- Turns steadily in the foot of a yarn winder and must push a link 13 mm to and fro, once a turn, at an even speed and without a return spring.
- Datum: heights are measured down from the driving gear's axis, which crosses this part's axis at right angles.
- Driver: 12 bevel teeth, module 1, 20°, shift +0.3, face 4 mm, PA6; just over three of its turns to one of this part.
- Axle: fixed post, drafted half a degree a side: ø6.04 at 12.3 mm down, ø6.19 at 3.9 mm down. A screw inside it can swell it by up to 0.1 mm.
- Thrust faces: 3.76 mm down (ceiling) and 12.35 mm down (a ø9.6 boss).
- Link: its top face is 13.2 mm down. Two ø4 pins, 28.6 mm apart in line with the axis, rise to 9.65 mm down.
- Room: ø38.6.
- Force on the link: 17 N at worst.
- 50,000 a year; greased.

Even speed both ways with no spring means a cam that holds the link from both sides. A heart-shaped rib under the wheel does this. Its pin path runs from 7.8 to 20.8 mm in radius and is 28.6 mm wide in every direction, so the two pins always straddle the rib, with 0.3 mm of play in all. A parabola over 10° on each side of a reversal softens the turn.

- **Rib:** 3 mm high and 1.4 mm thick, moulded in one with the wheel.
- **Teeth:** 37, with a shift of −0.3 to suit the driver; ø37.6 overall.
- **Bore:** 6.3 mm at its lower end, widening upwards with the post to 6.45 mm. All the way up that leaves 0.1 mm for the post's swelling and 0.16 mm to run.
- **Height:** the hub fills the space between the thrust faces but for 0.2 mm, which keeps the teeth in mesh.
- **Material:** acetal, to run on the nylon driver. The web is 2 mm, with a pocket above it.

CAD program (FreeCAD, mm):

```python
"""Bevel wheel. Turns on a post in the foot; the heart cam under it drives the link

Drawn upside down: z = 0 is the driving gear's axis, and z runs down from it.
"""

import FreeCAD as App
import Part
from FreeCAD import Vector
from math import acos, atan2, copysign, cos, degrees, hypot, pi, radians, sin, sqrt, tan

width = 70
height = 110
root_r = 0.6
draft = 1
snug = 0.05
close_play = 0.2  # the wheel's play between its thrust faces; on the post, whose draft takes some of it, 0.16 is left
near_r = 22
small_r = 0.5
window_z = 15.3
spool_y, spool_z = near_r - width / 2, height - near_r
post_d = 6
post_swell = 0.1  # room in the bevel wheel for its post, which the screw inside it widens
spur_m, drive_teeth, pinion_teeth, lay_teeth = 1, 59, 15, 14
bevel_m, bevel_teeth, wheel_teeth, bevel_face = 1, 12, 37, 4
pressure, shift, backlash, bevel_backlash = radians(20), 0.3, 0.2, 0.3
web = 2
crank_z = spool_z - sqrt((spur_m * (drive_teeth + pinion_teeth) / 2) ** 2 - spool_y**2)
lay_centres, lay_angle = spur_m * (drive_teeth + lay_teeth) / 2, 290
lay_z = crank_z + lay_centres * sin(radians(lay_angle))
wheel_drop = 9.3
wheel_hub = 9
cam_r, cam_stroke, cam_blend = 14.3, 13, 10  # to the link's pins at mid stroke; degrees on each side of a reversal
cam_h, cam_wall, cam_play = 3, 1.4, 0.3
pin_d = 4
slope, fine = tan(radians(draft)), tan(radians(draft / 2))  # the bore has half the draft


def boss(d, tip, root, lean=slope):
    """A round boss along z, d across at its tip and drafted toward its root."""
    length = abs(root - tip)
    return Part.makeCone(d / 2, d / 2 + length * lean, length, Vector(0, 0, tip), Vector(0, 0, root - tip))


def pocket(d, floor, mouth):
    """A moulded hollow with a fillet round its floor."""
    hollow = boss(d, floor, mouth)
    return hollow.makeFillet(root_r, [e for e in hollow.Edges if abs(e.CenterOfMass.z - floor) < 0.01])


def spline(points, periodic=False):
    """A smooth edge through the points."""
    curve = Part.BSplineCurve()
    curve.interpolate(Points=points, PeriodicFlag=periodic)
    return curve.toShape()


def tooth_gap(plane, teeth, module, shifted, widened):
    """A tooth gap centred on +x, with involute flanks and a round root; widened: its share of the backlash."""
    pitch_r = module * teeth / 2
    flank, other = [], []
    for depth in (-1.1, -0.8, -0.5, -0.1, 0.4, 0.9, 1.4):
        r = pitch_r + (shifted + depth) * module
        roll = acos(min(1, pitch_r * cos(pressure) / r))
        half = (pi / 2 - 2 * shifted * tan(pressure) + widened / module) / teeth
        half += tan(roll) - roll - tan(pressure) + pressure
        flank.append(plane.multVec(Vector(r * cos(half), r * sin(half), 0)))
        other.append(plane.multVec(Vector(r * cos(half), -r * sin(half), 0)))
    root = plane.multVec(Vector(pitch_r + (shifted - 1.4) * module, 0, 0))
    return Part.Wire(
        [
            spline(flank),
            Part.LineSegment(flank[-1], other[-1]).toShape(),
            spline(other[::-1]),
            Part.Arc(other[0], root, flank[0]).toShape(),
        ]
    )


def bevel_gear(teeth, mate, shifted, widened, back):
    """A straight bevel gear with its apex at the origin and its back at z = back."""
    cone, reach, addendum = atan2(teeth, mate), bevel_m * hypot(teeth, mate) / 2, bevel_m * (1 + shifted)
    tip = Vector(reach * sin(cone) + addendum * cos(cone), 0, reach * cos(cone) - addendum * sin(cone))
    toe = tip * (1 - bevel_face / reach)
    heel = App.Placement(Vector(0, 0, reach / cos(cone)), App.Rotation(Vector(0, 1, 0), degrees(cone)))
    section = tooth_gap(heel, teeth / cos(cone), bevel_m, shifted, widened)
    gap = Part.makeLoft([section.scaled(size) for size in (0.4, 1.3)], True, True)
    gaps = [gap.rotated(Vector(0, 0, 0), Vector(0, 0, 1), 360 * k / teeth) for k in range(teeth)]
    profile = Part.makePolygon(
        [
            Vector(0, 0, toe.z),
            toe,
            tip,
            Vector(tip.x + (back - tip.z) * slope, 0, back),
            Vector(0, 0, back),
            Vector(0, 0, toe.z),
        ]
    )
    blank = Part.Face(profile).revolve(Vector(0, 0, 0), Vector(0, 0, 1), 360)
    return blank.cut(Part.makeCompound(gaps))


def cam_lift(angle):
    """The link's way from mid stroke: even for half a turn each way, with a parabola at each reversal."""
    angle = abs((angle + 180) % 360 - 180)
    reversal = max(0, cam_blend - angle) ** 2 - max(0, angle + cam_blend - 180) ** 2
    return cam_stroke * (angle - 90 + reversal / 2 / cam_blend) / (180 - cam_blend)


def heart(inset):
    """The outline that lies inset within the path of the link's pins; that path is equally wide in every direction."""
    pins = []
    for a in range(0, 360, 2):
        r = cam_r + cam_lift(a)
        pins.append(Vector(r * cos(radians(a)), r * sin(radians(a)), 0))
    path = spline(pins, True)
    outline = []
    for k in range(120):
        at = path.getParameterByLength(path.Length * k / 120)
        place, along = path.valueAt(at), path.tangentAt(at)
        outline.append(place + Vector(-along.y, along.x, 0) * inset)
    return Part.Face(Part.Wire([spline(outline, True)]))


inset = (pin_d + cam_play) / 2
floor = wheel_drop - web

wheel = bevel_gear(wheel_teeth, bevel_teeth, -shift, bevel_backlash - backlash / 2, wheel_drop)
wheel = wheel.cut(pocket(bevel_m * wheel_teeth - 2 * bevel_face - web, floor, 0))

# the hub, with a fillet round its root
hub_tip = lay_z - window_z + close_play - snug
wheel = wheel.fuse(boss(wheel_hub, hub_tip, floor + copysign(root_r, floor - hub_tip)))
hub_root = [
    e
    for e in wheel.Edges
    if isinstance(e.Curve, Part.Circle) and abs(e.CenterOfMass.z - floor) < 0.01 and e.Curve.Radius < wheel_hub
]
wheel = wheel.makeFillet(root_r, hub_root)

# the heart cam, hollow between its wall and the hub
hub_disc = Part.Face(Part.Wire([Part.makeCircle(wheel_hub / 2)]))
hollow = heart(inset + cam_wall).cut(hub_disc).Faces[0].extrude(Vector(0, 0, cam_h))
hollow = hollow.makeFillet(small_r, [e for e in hollow.Edges if isinstance(e.Curve, Part.Line)])
cam = heart(inset).extrude(Vector(0, 0, cam_h)).cut(hollow)
wheel = wheel.fuse(cam.translated(Vector(0, 0, wheel_drop)))

wheel = wheel.cut(boss(post_d + post_swell + close_play, wheel_drop + cam_h, 0, fine))

result = wheel
Part.show(result)
```
